The last gear of a toy robot's wheel drive has a second job: once a turn, in either direction, it swings a kicking arm.

Depths count from the robot's middle plane. The driving gear is acetal, with 9 teeth, module 0.4 and profile shift +0.4, 7.0 mm away, at depths 6.1 to 8.2. A larger wheel in one piece with it, 5.84 mm in radius, ends at depth 6.1. The reduction is 26:9. The arm's flat heel lies at depths 9.3 to 11.1. Its face is 1.95 mm from our axle's axis when the arm is down, and must be pushed to 5.2 mm. The chamber has a radius of 5.7 mm and ends at depth 11.5. Everything floats 0.15 mm each way.

The 1.5 mm steel axle has a 1.6 mm knurl. A second one at its outer end is for the wheel, so our part is pressed on from the inner end. Torque reaches 11.5 mN m at stall and speed 381 rpm, and a blow on the arm puts about 8 N on the part. 100,000 a year, greased.

Gear and cam are one piece, so the kick needs no extra part and no joint that could slip. It is injection moulded in PA6, which suits the acetal driving gear and a press fit on a knurl.

The 26 teeth have a profile shift of −0.4, which keeps the 7.0 mm centres and a tip radius of 5.44 mm, inside the chamber. They are 2.15 mm wide and run 0.55 mm past the end of the driving gear, more than the 0.3 mm of total float, so cam and driving gear never touch.

The cam is 2.6 mm wide and rises from 1.9 to 5.2 mm. Its two flanks are alike, so it works in both directions and one part serves both sides of the robot. It is hollow, with a 1 mm wall around a hub, to avoid a thick lobe that would sink. The 1.5 mm bore runs through the full 4.75 mm and grips the knurl. The knurl enters at the cam's end, so the bore has its 0.3 mm lead-in there. The knurl is 0.05 mm larger than the bore all round and would shave a square edge; the lead-in opens to 2.1 mm and eases it in.

CAD program (CadQuery, mm):

```python
"""Output gear. The last gear, with the cam that works the arm. z = 0 is its inner face, at depth 6.6, and z points outward.
Its teeth run on past the driving gear's end, so no end play brings cam and driving gear together."""

import math
import cadquery as cq

LEAD_IN = 0.3
AXLE_D = 1.5
MODULE = 0.4
OUTPUT_TEETH = 26
SHIFT = 0.4
BACKLASH = 0.08
GEAR_W = 1.6
SMALL_W = 2.1
CAM_LOW, CAM_FLANK, CAM_CORNER, CAM_HIGH, CAM_DWELL, CAM_CLEAR = 1.9, 5.9, 1.3, 5.2, 60, 0.55
CASE_HALF = 11.5
END_PLAY = 0.15
SECOND_AT = 4.5
OUTPUT_AT = 6.6
CAM_AT = SECOND_AT + GEAR_W + SMALL_W + CAM_CLEAR
OUTPUT_W, CAM_W = CAM_AT - OUTPUT_AT, CASE_HALF - END_PLAY - CAM_AT


def sin(angle):
    return math.sin(math.radians(angle))


def cos(angle):
    return math.cos(math.radians(angle))


def tan(angle):
    return math.tan(math.radians(angle))


def polar(radius, angle, centre=(0, 0)):
    return centre[0] + radius * cos(angle), centre[1] + radius * sin(angle)


def level(z):
    return cq.Workplane("XY", origin=(0, 0, z))


def gear_plan(teeth):
    """20 degree involute teeth, one of them on +x; small gears are shifted out and large ones in"""
    shift = SHIFT if teeth < 17 else -SHIFT
    pitch_r = MODULE * teeth / 2
    base_r, root_r = pitch_r * cos(20), pitch_r - MODULE * (1.25 - shift)
    tip_r = pitch_r + MODULE * (1 + shift - (0.12 if shift > 0 else 0))
    involute = lambda r: math.degrees(math.sqrt((r / base_r) ** 2 - 1) - math.acos(base_r / r))
    thickness = MODULE * (math.pi / 2 + 2 * shift * tan(20)) - BACKLASH / 2
    at_base = math.degrees(thickness / 2 / pitch_r) + involute(pitch_r)
    flank = [(r, at_base - involute(r)) for r in (base_r + (tip_r - base_r) * (k / 5) ** 1.5 for k in range(6))]
    step = 360 / teeth
    plan = level(0).moveTo(*polar(root_r, -at_base))
    for k in range(teeth):
        rise = [polar(r, k * step - a) for r, a in flank]
        fall = [polar(r, k * step + a) for r, a in reversed(flank)]
        root = [polar(root_r, k * step + a) for a in (at_base, step / 2, step - at_base)]
        plan = (
            plan.lineTo(*rise[0])
            .spline(rise[1:], includeCurrent=True)
            .threePointArc(polar(tip_r, k * step), fall[0])
            .spline(fall[1:], includeCurrent=True)
            .lineTo(*root[0])
            .threePointArc(root[1], root[2])
        )
    return plan.close()


def cam_plan(inset=0.0):
    """The cam's lobe lies on +x. Its two flanks are alike, so it works in either direction and on either side."""
    flank_out, corner_out = CAM_FLANK - CAM_LOW, CAM_HIGH - CAM_CORNER
    apart = math.degrees(math.acos((flank_out**2 + corner_out**2 - (CAM_FLANK - CAM_CORNER) ** 2) / (2 * flank_out * corner_out)))
    corner, flank = polar(corner_out, CAM_DWELL / 2), polar(flank_out, CAM_DWELL / 2 - apart)
    shoulder = math.degrees(math.atan2(corner[1] - flank[1], corner[0] - flank[0]))
    foot = CAM_DWELL / 2 - apart + 180
    upper = [polar(CAM_HIGH - inset, CAM_DWELL / 2)]
    for centre, r, start, end in ((corner, CAM_CORNER, CAM_DWELL / 2, shoulder), (flank, CAM_FLANK, shoulder, foot)):
        upper += [polar(r - inset, angle, centre) for angle in ((start + end) / 2, end)]
    ring = [*upper, (inset - CAM_LOW, 0), *((x, -y) for x, y in reversed(upper)), (CAM_HIGH - inset, 0), upper[0]]
    plan = level(OUTPUT_W).moveTo(*ring[0])
    for k in range(1, 12, 2):
        plan = plan.threePointArc(ring[k], ring[k + 1])
    return plan.close()


cam = (
    cam_plan()
    .extrude(CAM_W)
    .cut(cam_plan(1).extrude(CAM_W))
    .union(level(OUTPUT_W).circle(CAM_LOW - 0.05).extrude(CAM_W))
)
gear = gear_plan(OUTPUT_TEETH).extrude(OUTPUT_W).union(cam)
# The axle's knurl enters at the cam's end, so the lead-in is there
gear = gear.faces(">Z").workplane(origin=(0, 0, 0)).cskHole(AXLE_D, AXLE_D + 2 * LEAD_IN, 90)

result = gear
```
